A vehicle's wheel hub turns on two sealed ball bearings that share a fixed axle. This part keeps their inner rings apart while the axle's nut clamps everything together.

- The axle is 14.99 mm across.
- The bearings are 15 x 32 x 9 mm. The facing sides of their inner rings must be 45 mm apart.
- Each inner ring's face is 20.4 mm across; beyond that is the rubber seal, which turns and mustn't be touched.
- The hub turns round this part with a 28 mm bore.
- The first bearing's outer ring sits against a shoulder in the hub. The second bearing is pressed in until its inner ring meets this part, and its outer ring stays 0.5 mm clear of its own shoulder.
- An M12 nut tightened to 30 N m clamps the stack.
- The part stands still and stays dry. Ten a year.

The clamping force comes first: 30 / (0.2 x 0.012) is about 12.5 kN, and all of it passes through this ring. I make it 20 mm outside, just under the 20.4 mm face, so it uses nearly the whole inner ring and stays off the seal. The bore is 15.2 mm and slides over the axle with 0.2 mm of play.

Chamfers of 0.3 mm on all four edges keep burrs away from the bearings. They leave about 100 mm² at each end, so the stress there is 125 MPa. Free-cutting steel bears that, and it turns cleanly.

Length is the size that matters. At 45 mm, with both ends faced square, it sets the bearings' distance, and the nut can be tightened fully without loading the balls.

The model, in OpenSCAD:

```openscad
// Inner spacer.

$fn = 96;

HUB_BEARING_D = 15;
HUB_BEARING_B = 9;
HUB_BEARINGS = [101, 155];
AXLE_COLLAR = 19;

INNER_SPACER_LENGTH = HUB_BEARINGS[1] - HUB_BEARINGS[0] - HUB_BEARING_B;
CHAMFER = 0.3;

// A turned sleeve with all four of its rims chamfered.
module spacer(length) {
    bore_r = (HUB_BEARING_D + 0.2) / 2;
    outer_r = (AXLE_COLLAR + 1) / 2;

    rotate_extrude()
        polygon([
            [bore_r, CHAMFER],
            [bore_r + CHAMFER, 0],
            [outer_r - CHAMFER, 0],
            [outer_r, CHAMFER],
            [outer_r, length - CHAMFER],
            [outer_r - CHAMFER, length],
            [bore_r + CHAMFER, length],
            [bore_r, length - CHAMFER]
        ]);
}

spacer(INNER_SPACER_LENGTH);
```
